Ten air valves, 3 kg in all, hang in a wall cabinet 397 mm wide and 497 high inside, on a plate that fits over four M8 studs at (±165, ±175) mm from its middle. The studs' collars hold it 10 mm off the cabinet's back. Valve centres, with width × height: (130, 125) and (15, 125), 53 × 62; (-125, 125), 70 × 70; (-95, -150), (15, -150) and (125, -150), 50 × 62; (-165, 10), (-109, 10), (-53, 10) and (59, 10), 22 × 70. Two M4 screws hold each valve, 6 mm in from its lower left and upper right corners. They reach 8 mm past the valve's seat, and every valve must come off from the front. 40 plates a year.

Nobody can get a spanner behind the plate once it hangs on its studs, so the threads must belong to the plate. In thin sheet that means pressed-in clinch nuts: twenty M4, in 5.4 mm holes. The screws end 6.5 mm behind the 1.5 mm sheet, inside the 10 mm gap.

Three kilograms on four studs is a light load, and 1.5 mm steel carries it flat, with no folds. I make it 360 × 380 mm, which covers all the valves and keeps 15 mm from stud to edge. It also leaves room round it in the cabinet for tubes. The stud holes are 9 mm.

Laser cutting puts all 24 holes in place in one go. Galvanised sheet needs no paint, which would otherwise clog the nuts or have to be masked.

The part in build123d (millimetres):

```python
"""Valve plate."""

from collections import namedtuple
from build123d import *

CLEARANCE = {4: 4.5, 5: 5.5, 6: 6.6, 8: 9, 10: 11, 12: 13.5, 16: 17.5}
VALVE_PLATE_W = 360
VALVE_PLATE_H = 380
VALVE_PLATE_T = 1.5
STUD_COLLAR = 10
STUD_EDGE = 15
Valve = namedtuple("Valve", "width length height knob bowl gauge")
FILTER, REGULATOR, BOOSTER, SMALL_VALVE = Valve(53, 62, 53, 45, 95, 42), Valve(50, 62, 50, 60, 0, 42), Valve(70, 70, 66, 20, 15, 0), Valve(22, 70, 35, 14, 14, 0)
VALVE_EDGE = 6
CLINCH_HOLE = 5.4
FILTER_AT, TANK_FILTER_AT, BOOSTER_AT = (130, 125), (15, 125), (-125, 125)  # 55 is free under each bowl and 60 between ports that face each other
REGULATORS_AT, PILOTS_AT = [(110 * k - 95, -150) for k in range(3)], [(56 * k - 165, 10) for k in (0, 1, 2, 4)]  # a filter's bowl takes the gap in the row
PLATE_STUDS = [(x * (VALVE_PLATE_W / 2 - STUD_EDGE), y * (VALVE_PLATE_H / 2 - STUD_EDGE)) for y in (-1, 1) for x in (-1, 1)]
CABINET_VALVES = [(FILTER, FILTER_AT), (FILTER, TANK_FILTER_AT), *[(REGULATOR, at) for at in REGULATORS_AT], (BOOSTER, BOOSTER_AT), *[(SMALL_VALVE, at) for at in PILOTS_AT]]


def valve_holes(valve):
    return [(side * (valve.width / 2 - VALVE_EDGE), side * (valve.length / 2 - VALVE_EDGE)) for side in (-1, 1)]


VALVE_SCREWS = [(x + u, y + v) for valve, (x, y) in CABINET_VALVES for u, v in valve_holes(valve)]

with BuildPart() as part:
    with BuildSketch():
        RectangleRounded(VALVE_PLATE_W, VALVE_PLATE_H, STUD_COLLAR)
    extrude(amount=VALVE_PLATE_T)
    with Locations(*PLATE_STUDS):
        Hole(CLEARANCE[8] / 2)
    with Locations(*VALVE_SCREWS):
        Hole(CLINCH_HOLE / 2)

result = part.part
```
